- Trim plate between the left leg of a pool robot's handle and the domed shell; it finishes the joint between the two colours.
- Datum: the robot's centre, x to the right, y to the rear, in plan.
- Below: the shell's outer surface, supplied as a surface.
- Above: the leg's underside, which follows the shell 2.7 mm away.
- The leg rakes 40°, its top to the rear. Its two screw bosses, 22 mm apart and 9.8 mm across where they cross the plate, pass through to a hollow in the shell, about 15 × 42 mm at the shell's surface with 6.5 mm corners, centred at x −131, y 129.5.
- A removable hatch ends at x −107.6, between y 85.4 and 144.6, and must lift freely.
- No lifting load passes through the plate.
- Full sun, chlorine and salt.
- 30,000 a year.

The plate has only to fill a 2.7 mm gap neatly and stay put. It follows the shell from 0.1 to 2.6 mm above it, so it is 2.5 mm thick with 0.1 mm of play on each face. The handle then pulls down on its own seats and not on the trim.

The bosses pass through an opening of 10.2 × 32 mm with 3 mm corners, centred at x −131, y 129.5. The leg traps the plate, and the bosses, 9.8 mm across, locate it with 0.2 mm of play to either side. An opening that follows the shell's hollow, 16 mm wide, would let it slide 3.1 mm to either side, against the hatch and, once that is off, over its seat. The play that is left lets the plate turn and slide by little more than 1 mm at the hatch, so its inner edge stands 1.5 mm clear. It needs no clips or screws.

The outline is a smooth closed curve, about 60 mm wide and 113 mm long, so that the plate shows round the leg. Its inner edge is trimmed along the hatch, 1.5 mm clear of it.

ASA holds its colour in the sun. An even wall without undercuts suits a simple mould.

CAD program (CadQuery, mm):

```python
"""Left handle foot."""

import math
import cadquery as cq

SHELL_ROWS = [(-225, 85, 3, 12, 0, 0), (-223, 125, 3, 12, 1, 0), (-221, 163, 3, 14, 4, 0), (-182, 203, 3, 17, 8, 0), (-131, 240, 6, 22, 10, 0), (-68, 271, 11, 27, 11, 0), (0, 280, 19, 32, 13, 0),
              (74, 272, 30, 33, 13, 3), (138, 248, 36, 31, 6, 13), (183, 207, 23, 24, 2, 14), (218, 166, 5, 15, 1, 4), (221, 125, 3, 12, 1, 0), (223, 85, 3, 12, 0, 0)]
SHELL_HALF, SHELL_HUB_Z = 215, 100
BAY_HALF, BAY_Y0, BAY_Y1, BAY_LAP = 105, 88, 142, 3  # half width, front and rear of the opening under the hatch, and the lap round it
HANDLE_SCREW_X = 131
BOSS_HALF, BOSS_Y0, BOSS_Y1 = 5.1, 113.5, 145.5  # half width, front and rear of the opening that closes round the handle's two bosses
SEAM, HATCH_GAP = 0.4, 1.5  # gaps from the hatch to the edge of its recess, and to the foot
FOOT_OUTLINE = [(109, 110), (112, 72), (130, 60), (148, 74), (160, 115), (161, 158), (140, 172), (112, 162)]


def block(x0, x1, y0, y1, z0, z1, r):
    """A rectangular pocket with corners of radius r."""
    return (
        cq.Workplane("XY", origin=((x0 + x1) / 2, (y0 + y1) / 2, z0))
        .rect(x1 - x0, y1 - y0)
        .extrude(z1 - z0)
        .edges("|Z")
        .fillet(r)
    )


def fair(points, steps=2):
    """Points on the cubic B-spline that the given points control."""
    p = [points[0] * 2 - points[1], *points, points[-1] * 2 - points[-2]]
    spots = [(k, j / steps) for k in range(len(points) - 1) for j in range(steps)] + [(len(points) - 2, 1)]
    return [(p[k] * (1 - t) ** 3 + p[k + 1] * (3 * t ** 3 - 6 * t * t + 4) + p[k + 2] * (1 + 3 * t * (1 + t - t * t)) + p[k + 3] * t ** 3) * (1 / 6) for k, t in spots]


def lofted(net, inset):
    """The solid under a skin that is lofted through arched sections; inset moves the skin inward, along its normal."""
    grid = list(zip(*(fair(list(column)) for column in zip(*(fair(row) for row in net)))))
    sections = []
    for i, row in enumerate(grid):
        before, after, chord = grid[max(i - 1, 0)], grid[min(i + 1, len(grid) - 1)], row[-1] - row[0]
        square = chord.cross(row[len(row) // 2] - row[0]).normalized()
        points = []
        for j, point in enumerate(row):
            ahead = after[j] - before[j]
            if not 0 < i < len(grid) - 1:
                ahead = square * square.dot(ahead)
            ahead = ahead * math.copysign(1, ahead.dot(square))
            along = row[min(j + 1, len(row) - 1)] - row[max(j - 1, 0)]
            points.append(point + along.cross(ahead).normalized() * inset)
        arch = cq.Edge.makeSpline(points, parameters=list(range(len(points))))
        sections.append(cq.Wire.assembleEdges([arch, cq.Edge.makeLine(points[-1], points[0])]))
    return cq.Solid.makeLoft(sections)


def shell_skin(inset):
    net = []
    for y, z, crown, radius, tuck, hollow in SHELL_ROWS:
        way = cq.Vector(0, y, z - SHELL_HUB_Z)
        reach, way = way.Length, way.normalized()
        edge = reach - crown
        side = lambda r, less=0: (SHELL_HALF - way.z * r / 65 - (max(way.z * r - 50, 0) / 40) ** 2 - less, r)
        corner = side(edge, tuck)
        top = lambda x, less=0: (x, reach - crown * (x / corner[0]) ** 2 - less)
        flat = corner[0] - radius
        half = [side(30), side((30 + edge - radius) / 2), side(edge - radius, tuck / 8), corner, top(flat, hollow), top(flat * 0.75), top(flat * 0.4)]
        net.append([cq.Vector(x, 0, SHELL_HUB_Z) + way * r for x, r in half + [(0, reach)] + [(-x, r) for x, r in half[::-1]]])
    return lofted(net, inset)


HATCH_PLAN = (-BAY_HALF - BAY_LAP, BAY_HALF + BAY_LAP, BAY_Y0 - BAY_LAP, BAY_Y1 + BAY_LAP)
x0, x1, y0, y1 = HATCH_PLAN
clear = HATCH_GAP - SEAM  # beyond the hatch's recess
side = -1

outline = [(side * x, y) for x, y in FOOT_OUTLINE[::side]]
boss_x = side * HANDLE_SCREW_X

foot = (
    cq.Workplane("XY", origin=(0, 0, 160))
    .spline(outline, periodic=True, makeWire=True)
    .extrude(140)
    .intersect(cq.Workplane(obj=shell_skin(-2.6)))
    .cut(cq.Workplane(obj=shell_skin(-0.1)))
    .cut(block(boss_x - BOSS_HALF, boss_x + BOSS_HALF, BOSS_Y0, BOSS_Y1, 195, 262, 3))  # the bosses locate the foot
    .cut(block(x0 - clear, x1 + clear, y0 - clear, y1 + clear, 195, 280, 10 + clear))
)

result = foot
```
